Two of these uprights stand side by side at the middle of a small solar motor. Together they hold a pair of block magnets, one on each side of a spinning rotor.

Heights are from the desk, widths from the centre line.

- Base: clear acrylic, top face at 7 mm, through slot 24.2 x 5.2 mm, cemented joint.
- Magnets: 4 mm thick, 15 mm high, 20 mm long along the rotor's axis, nickel plated and brittle. Inner faces at 24 mm either side, centres at 38 mm height. They attract each other with about 0.1 N and must not creep inward over the years.
- Rotor: sweeps a 15 mm radius about an axis at 38 mm height; keep 2 mm clear. It is lifted out upward, so the top stays open.
- The works should stay in view.
- Overall limits: 80 mm wide, 75 mm high. Air up to 50 °C.
- Yearly need: 2,000.

An open top and magnets on both sides lead to a U. It is laser cut from 5 mm clear cast acrylic, which cements to the base and keeps the rotor in view.

Each arm has a T-slot, cut right through so that the magnet slides in along the rotor's axis. The pocket is 4.2 x 15.2 mm, 0.2 mm over the magnet each way, for glue and to avoid pressing a brittle part. Its floor at 30.5 mm sets the magnet's height. Lips 2 mm thick overlap the inner face by 1.5 mm at top and bottom, so the magnets' pull seats them against acrylic and does not rely on glue.

The bowl between the arms has a 28 mm radius and its lowest point at 13.5 mm, 9.5 mm below the rotor's sweep. That leaves 6.5 mm of web above the base. The arms reach 36 mm out, 72 mm overall. The 24 mm tenon stops 0.8 mm above the desk, and shoulders beside it set the height.

The part in FreeCAD (millimetres):

```python
"""Yoke, drawn flat: y is the height above the desk, x = 0 the centre line, and z runs through the sheet."""

from math import sqrt
import FreeCAD as App
import Part
from FreeCAD import Vector

SHEET = 5  # cast sheet varies: set to the lot in hand, and cut the base's slots 0.2 wider than that
BASE_T = 7
TENON_W, TENON_SHORT = 24, 0.8  # the tenons stop short of the desk even in a thin base
SLOT_PLAY = 0.2  # room for gap-filling cement
AXIS_Z = 38
YOKE_R = 36
YOKE_TOP = 50.5
YOKE_ARCH = 1.5
YOKE_CORNER = 1
BOWL_R, BOWL_Z = 28, 41.5
FIELD_H = 15
FIELD_T = 4
FIELD_X = 24
LIP_T, LIP_REACH = 2, 1.5  # lips take the magnets' pull; thick enough for the laser


def arc_about(centre, start, end):
    radius = (start - centre).Length
    middle = (start + end) * 0.5 - centre
    return Part.Arc(start, centre + middle * (radius / middle.Length), end).toShape()


arm_x = FIELD_X - LIP_T
ledge_z = AXIS_Z - FIELD_H / 2 - LIP_T
foot_x = sqrt(YOKE_R**2 - (AXIS_Z - BASE_T) ** 2)
bowl_x = sqrt(BOWL_R**2 - (BOWL_Z - ledge_z) ** 2)

bottom = Vector(0, TENON_SHORT, 0)
foot = Vector(foot_x, BASE_T, 0)
outer = Vector(YOKE_R, AXIS_Z, 0)
top_outer = Vector(YOKE_R, YOKE_TOP, 0)
top_middle = Vector((YOKE_R + arm_x) / 2, YOKE_TOP + YOKE_ARCH, 0)
top_inner = Vector(arm_x, YOKE_TOP, 0)
ledge = Vector(bowl_x, ledge_z, 0)
bowl_bottom = Vector(0, BOWL_Z - BOWL_R, 0)

tenon = Part.makePolygon([bottom, Vector(TENON_W / 2, TENON_SHORT, 0), Vector(TENON_W / 2, BASE_T, 0), foot])
arm = Part.makePolygon([top_inner, Vector(arm_x, ledge_z, 0), ledge])
outline = Part.Wire(
    tenon.Edges
    + [
        arc_about(Vector(0, AXIS_Z, 0), foot, outer),
        Part.LineSegment(outer, top_outer).toShape(),
        Part.Arc(top_outer, top_middle, top_inner).toShape(),
    ]
    + arm.Edges
    + [
        arc_about(Vector(0, BOWL_Z, 0), ledge, bowl_bottom),
        Part.LineSegment(bowl_bottom, bottom).toShape(),
    ]
)
half = Part.Face(outline).extrude(Vector(0, 0, SHEET))
corners = [e for e in half.Edges if e.BoundBox.ZLength > SHEET / 2 and e.BoundBox.YMin > YOKE_TOP - 0.01]
half = half.makeFillet(YOKE_CORNER, corners)
yoke = half.fuse(half.mirror(Vector(0, 0, 0), Vector(1, 0, 0))).removeSplitter()

# a T-slot in each arm for the field magnet
slot_w, slot_h = FIELD_T + SLOT_PLAY, FIELD_H + SLOT_PLAY
for x in (-FIELD_X - slot_w, FIELD_X):
    yoke = yoke.cut(Part.makeBox(slot_w, slot_h, SHEET, Vector(x, AXIS_Z - FIELD_H / 2, 0)))
mouth_w, mouth_h = 2 * FIELD_X + FIELD_T, FIELD_H - 2 * LIP_REACH
yoke = yoke.cut(Part.makeBox(mouth_w, mouth_h, SHEET, Vector(-mouth_w / 2, AXIS_Z - mouth_h / 2, 0)))

result = yoke
Part.show(result)
```
